- Guides one carbon brush on to a motor's commutator and brings it current: 0.7 A at 230 V. Each motor has two, so 6,000 a year.
- Datum: the commutator's axis; distances run outward from it. The commutator is 14 mm across.
- The carbon is 4 x 4 x 9 mm and must slide freely as it wears, pushed by a spring with about 1 N. The spring ends in a 6.5 mm contact disc, which must rest on metal 22.7 mm out.
- A plastic cap holds the disc down. It has an M9 x 0.75 internal thread, 4.5 mm deep, and users unscrew it to change brushes.
- Two housing ribs, each 1.4 mm thick and split lengthwise, close round the part. The first starts at 9.6 mm and has an 8.4 mm round opening. The second starts at 16.2 mm and has a 10 mm square one.
- The motor's lead ends in a 0.3 mm thick tag, 4.2 mm across, with an M2 x 3 screw.

Current has to pass from the lead's tag to the disc at the outer end, so the whole holder is metal. Brass conducts well, and it turns, taps and broaches cleanly.

I start from 10 mm square bar. The second rib grips that square, so the holder can't turn when the cap is unscrewed. A round groove, 1.6 mm wide and 8.5 mm across, takes the first rib and fixes the holder lengthwise.

The broached bore is 4.1 mm square, which leaves the carbon 0.05 mm on each side. The inner end stands 1.5 mm off the commutator, so little of the carbon is unguided. The outer end, 14.2 mm further out, carries 3 mm of M9 x 0.75 thread: four turns for the cap. A 2 mm relief behind it lets the thread run out.

The tag's hole lies midway between the ribs, which leaves the tag about 0.5 mm to each. The wall there is 2.95 mm. Under the tag the screw enters by 2.7 mm, so it can't touch the carbon.

CAD program (CadQuery, mm):

```python
"""Brush holder. z = 0 is its inner end, 8.5 mm out from the commutator's axis; z runs outward."""

import math
import cadquery as cq

COMMUTATOR_D = 14
BRUSH_W = 4
BRUSH_L = 9
BRUSH_SPRING = 7
BRUSH_Y = math.sqrt(COMMUTATOR_D**2 - BRUSH_W**2) / 2 + 0.02
HOLDER_W, HOLDER_Y, HOLDER_BORE, HOLDER_M, HOLDER_THREAD, HOLDER_RELIEF = 10, 8.5, 4.1, 9, 5, 2
HOLDER_END = BRUSH_Y + BRUSH_L + BRUSH_SPRING
HOLDER_GROOVE_Y = 9.5
HOLDER_GROOVE_W = 1.6
HOLDER_GROOVE_D = 8.5
TAG_Y = 13.6
TAG_M = 2


length, groove = HOLDER_END - HOLDER_Y, HOLDER_GROOVE_Y - HOLDER_Y

groove_ring = (
    cq.Workplane("XY", origin=(0, 0, groove))
    .circle(HOLDER_W)
    .circle(HOLDER_GROOVE_D / 2)
    .extrude(HOLDER_GROOVE_W)
)
tag_hole = (
    cq.Workplane("YZ", origin=(0, 0, TAG_Y - HOLDER_Y))
    .circle(TAG_M / 2)
    .extrude(-HOLDER_W)
)

holder = (
    cq.Workplane("XY")
    .rect(HOLDER_W, HOLDER_W)
    .extrude(length - HOLDER_THREAD)
    .cut(groove_ring)
    .faces(">Z")
    .workplane()
    .circle(HOLDER_M / 2 - 0.5)
    .extrude(HOLDER_THREAD)
    .faces(">Z")
    .workplane()
    .circle(HOLDER_M / 2)
    .extrude(-(HOLDER_THREAD - HOLDER_RELIEF))
    .faces(">Z")
    .workplane()
    .rect(HOLDER_BORE, HOLDER_BORE)
    .cutThruAll()
    .cut(tag_hole)
)

result = holder
```
